We need the last intermediate gear of a servo's reduction train, to step the speed down by about 11:1 over its two meshes. It turns freely on a fixed, ground 1.25 mm pin; allow 0.02 mm of play.

Both mates turn on one axis, 5.8 mm from the pin, with 20° involute teeth. Heights are from this gear's underside.

- Driving pinion: module 0.2, 13 teeth, profile shift +0.4, z -0.4 to 1.3.
- Driven wheel: module 0.3, 29 teeth, profile shift -0.05, z 1.5 to 4.1. Its teeth are already thinned by 0.03 mm, which is this mesh's backlash.

The gear below on the pin ends at z -0.05, and the case's ceiling is at z 4.25. At a stall the driven wheel puts 77 N on the teeth; flank pressure is estimated at 1,700 MPa. Everything is greased. Yearly need: 60,000.

The centre distance settles the teeth. For the first mesh, 0.2 × (13 + 45) / 2 = 5.8 mm, so the wheel has 45 teeth, with a shift of -0.4 to balance its mate. For the second, 9 teeth give 0.3 × (9 + 29) / 2 = 5.7 mm; a shift of +0.4 makes up the last 0.1 mm and strengthens the small pinion's roots. Together that is 3.462 × 3.222 = 11.15:1.

The wheel is 1.2 mm thick and stays 0.3 mm under the driven wheel. The pinion rises to 4.15 mm, past the driven wheel's full face. Between its roots and the 1.27 mm bore 0.46 mm of steel remains.

A hob cutting the pinion would run into the wheel, so both are metal injection moulded as one piece. The steel is 16MnCr5, case hardened for the flank pressure over a tough core. The bore is reamed before hardening.

The part in build123d (millimetres):

```python
"""Third gear."""

import functools
import math
from build123d import *

LEAD_IN = 0.15
LAST_PINION = (0.3, 9, 0.4, 0.9, 0)
THIRD_WHEEL = (0.2, 45, -0.4, 1, 0.04)
PRESSURE_ANGLE, DEDENDUM, ROOT_FILLET = 20, 1.25, 0.38  # the last two in modules
THIRD_L = 4.15
THIRD_FACE = 1.2
PIN_D = 1.25
RUNNING_PLAY = 0.02
BORE_BREAK = 0.1
GEAR_BORE = PIN_D + RUNNING_PLAY


def edges_at(shape, z):
    """The edges that lie flat at that height."""
    return ShapeList(e for e in shape.edges() if all(abs(e.position_at(t).Z - z) < 1e-4 for t in (0, 0.5, 1)))


def rims_at(shape, z, diameter):
    """The circles of that diameter at that height."""
    return [e for e in edges_at(shape, z).filter_by(GeomType.CIRCLE) if abs(2 * e.radius - diameter) < 0.01]


def circles(diameter, *places):
    with BuildSketch() as sketch:
        with Locations(*places):
            Circle(diameter / 2)
    return sketch.sketch


def tip_d(gear):
    module, teeth, shift, addendum, _ = gear
    return module * (teeth + 2 * addendum + 2 * shift)


def root_d(gear):
    module, teeth, shift, *_ = gear
    return module * (teeth - 2 * DEDENDUM + 2 * shift)


@functools.cache
def gear_outline(gear):
    """Involute teeth with rounded roots, one of them on +X."""
    module, teeth, shift, _, backlash = gear
    alpha = math.radians(PRESSURE_ANGLE)
    pitch_r, tip_r, root_r = module * teeth / 2, tip_d(gear) / 2, root_d(gear) / 2
    base_r = pitch_r * math.cos(alpha)
    thickness = module * (math.pi / 2 + 2 * shift * math.tan(alpha)) - backlash

    def flank(r, side, tooth):
        roll = math.acos(min(base_r / r, 1))
        half = thickness / (2 * pitch_r) + math.tan(alpha) - alpha - math.tan(roll) + roll
        angle = 2 * math.pi * tooth / teeth + side * half
        return r * math.cos(angle), r * math.sin(angle)

    start_r = max(base_r, root_r + module / 2)
    radii = [start_r + (k / 4) ** 1.5 * (tip_r - start_r) for k in range(5)]
    with BuildSketch() as outline:
        with BuildLine():
            for tooth in range(teeth):
                for side in (-1, 1):
                    Line(flank(root_r, side, tooth), flank(start_r, side, tooth))
                    Spline(*(flank(r, side, tooth) for r in radii))
                RadiusArc(flank(tip_r, -1, tooth), flank(tip_r, 1, tooth), -tip_r)
                RadiusArc(flank(root_r, 1, tooth), flank(root_r, -1, tooth + 1), -root_r)
        make_face()
        fillet([v for v in outline.vertices() if math.hypot(v.X, v.Y) < root_r + 1e-4], ROOT_FILLET * module)
    return outline.sketch


wheel = THIRD_WHEEL
pinion = LAST_PINION
face = THIRD_FACE
length = THIRD_L
bore = GEAR_BORE

with BuildPart() as gear:
    extrude(gear_outline(wheel), face)
    extrude(gear_outline(pinion), length)
    extrude(circles(bore, (0, 0)), length, mode=Mode.SUBTRACT)
    chamfer(rims_at(gear, 0, bore), LEAD_IN)
    chamfer(rims_at(gear, length, bore), BORE_BREAK)

result = gear.part
```
